The plate closes one end of a rail cart's frame, carries two buffers and protects a sounder. Measure down from the deck's underside and sideways from the middle; the deck is 2,200 mm wide, reaches 10 mm past the plate's outer face and has corners with a radius of 25 mm. Two box girders, 340 mm wide and 345 mm deep, end against the plate, centred at 770 mm. Each buffer is 125 mm in diameter, with an M16 stud 375 mm down at 770 mm, and pushes with up to 60 kN; pairs of gussets behind it reach 475 mm down. The sounder, 100 mm in diameter, stands behind a point 493 mm left and 315 mm down. A flashing lamp 300 mm left, with its lens 430 to 515 mm down, must be seen from the track. Twenty a year, outdoors.

The buffers sit lower than the girders' undersides, while the lamp must be seen below the plate. So the plate is deep only where it is pushed. Two lobes reach 560 mm down, past buffers and gussets, and the middle ends at 360 mm, 70 mm above the lens.

It is one piece of 15 mm S235, laser cut, 2,184 mm wide. The deck's rounded corners set that width: at the plate's outer face the deck reaches only 1,095 mm from the middle. A plate 3 mm inside the deck's straight sides would stick out there by 2 mm. This one stays 3 mm inside at the corners, and 8 mm inside the straight sides. The gussets take the buffers' push into the girders; the plate only spreads it between them. The lower corners have a radius of 25 mm.

Each buffer needs one 17.5 mm hole for its stud. The sounder speaks through a 102 mm opening. Two crossing bars, 10 mm wide, are left standing in it, so a knock from outside meets steel first. The laser cuts the four quarters in the same pass, and no separate grille is needed.

The part in OpenSCAD (millimetres):

```openscad
// End plate, seen from outside: X runs right from the middle, and Y up.
//
// The deck's underside lies at y = 870, and the plate's mid-thickness at z = 0.

$fn = 96;

WHEEL_FLANGE = 25;
DECK_TOP = WHEEL_FLANGE + 865;
THICK = 20;
WEB_T = 15;
SOFFIT = DECK_TOP - THICK;
GIRDER_X = 770;
END_HALF = 1092;  // 3 inside the deck's rounded corners
END_SIDE_Z = 500;
END_MIDDLE_Z = 510;
END_CORNER = 25;
LOBE_Z = 310;
LOBE_OUT = 990;
LOBE_IN = 535;
LOBE_ROOT = 408;
PORT_X = 493;
PORT_Z = 555;
PORT_D = 102;
PORT_BAR = 10;
BUFFER_Z = 495;
eps = 1;

// The corners of an outline that is symmetric about x = 0, from those of its right half.
function mirrored(half) =
    concat(half, [for (i = [len(half) - 1 : -1 : 0]) [-half[i][0], half[i][1]]]);

// Rounds the inner and outer corners alike.
module rounded(r) {
    offset(r = -r) offset(delta = r)
        offset(r = r) offset(delta = -r)
            children();
}

// The two lobes; the sides run on past the soffit, so that the cut there leaves sharp corners.
module outline() {
    top = SOFFIT + 2 * END_CORNER;
    difference() {
        rounded(END_CORNER)
            polygon(mirrored([
                [LOBE_ROOT, END_MIDDLE_Z],
                [LOBE_IN, LOBE_Z],
                [LOBE_OUT, LOBE_Z],
                [END_HALF, END_SIDE_Z],
                [END_HALF, top]
            ]));
        translate([-END_HALF - eps, SOFFIT])
            square([2 * (END_HALF + eps), top - SOFFIT + eps]);
    }
}

// The alarm's opening with its cross.
module port() {
    difference() {
        circle(d = PORT_D);
        square([PORT_BAR, 2 * PORT_D], center = true);
        square([2 * PORT_D, PORT_BAR], center = true);
    }
}

// An end plate: two lobes, the buffers' holes, and the alarm's opening with its cross.
module end_sketch() {
    difference() {
        outline();
        translate([-PORT_X, PORT_Z]) port();
        for (x = [-GIRDER_X, GIRDER_X])
            translate([x, BUFFER_Z]) circle(d = 17.5);
    }
}

linear_extrude(height = WEB_T, center = true) end_sketch();
```
